Under each leg of a small multicopter a short cross tube carries a longer skid that runs right through it. One of these pieces at each end of the cross tube holds the skid.

- Cross tube: 16 mm outside, 14 mm inside, square-cut ends.
- Skid: 10 mm outside, on the same axis, standing out about 135 mm beyond the cross tube's end.
- It must centre the skid, keep it from sliding or turning in handling, and soften landings, without fasteners or glue.
- It must not slip into the cross tube.
- In a level landing each one passes on 29 N, applied at a foot some 120 mm farther out.
- The skid must pull out by hand force for replacement.
- Outdoors, sun and grit.
- Quantity: 2,000 a year.

Holding by grip alone and softening a landing both point to rubber. EPDM stands sun, and a split mould round a pin forms the whole shape.

The gap between the tubes is 2 mm all round. The shank is moulded 2.4 mm thick, with a 9.6 mm bore and 14.4 mm outside. It is therefore squeezed by a sixth, and grips both tubes without glue. In rubber of 50 Shore A that presses on the skid with about 0.5 MPa, or some 220 N over 440 mm². Dry, at a friction of about 0.8, the two pieces together hold the skid with some 350 N, which is too much for a hand. It must be fitted and drawn out with soapy water, worked in at the collar's slit: at a friction of about 0.2 some 90 N moves it.

It reaches 14 mm into the cross tube, which spreads the 29 N over 14 x 10 mm, at 0.2 MPa. The skid's tilting is resisted by the two pieces together, one at each end of the cross tube. The end is tapered so that it starts easily.

Outside, a collar 17.5 mm across stops against the tube's end, as it is 3.5 mm larger than the tube's bore. The collar is 9 mm long but adds little hold, as no tube backs it and its slit lets it open: the skid is held over the shank's 14 mm. Its outer edge is bevelled, and a 1.2 mm slit runs along one side of it.

The model, in FreeCAD:

```python
"""Skid bush."""

import FreeCAD as App
import Part
from FreeCAD import Vector

TUBE_WALL = 1
SLEEVE_D = 16
SKID_D = 10
BUSH_D, BUSH_FLANGE, BUSH_SHANK, BUSH_SLIT, GRIP = 17.5, 9, 14, 1.2, 0.4  # GRIP: how tight rubber sits, on the diameter


def half_section(points):
    """The (radius, z) corners of a round piece, ready to revolve."""
    corners = [Vector(r, 0, z) for r, z in points]
    return Part.Face(Part.makePolygon(corners + corners[:1]))


bore, shank = (SKID_D - GRIP) / 2, SLEEVE_D / 2 - TUBE_WALL + GRIP / 2
bush = half_section([(bore, -BUSH_SHANK), (shank - 0.6, -BUSH_SHANK), (shank, 1 - BUSH_SHANK), (shank, 0), (BUSH_D / 2, 0),
                     (BUSH_D / 2, BUSH_FLANGE - 1), (BUSH_D / 2 - 1, BUSH_FLANGE), (bore, BUSH_FLANGE)])
bush = bush.revolve(Vector(0, 0, 0), Vector(0, 0, 1), 360)
bush = bush.cut(Part.makeBox(BUSH_D, BUSH_SLIT, BUSH_FLANGE, Vector(0, -BUSH_SLIT / 2, 0)))

result = bush.removeSplitter()
Part.show(result)
```
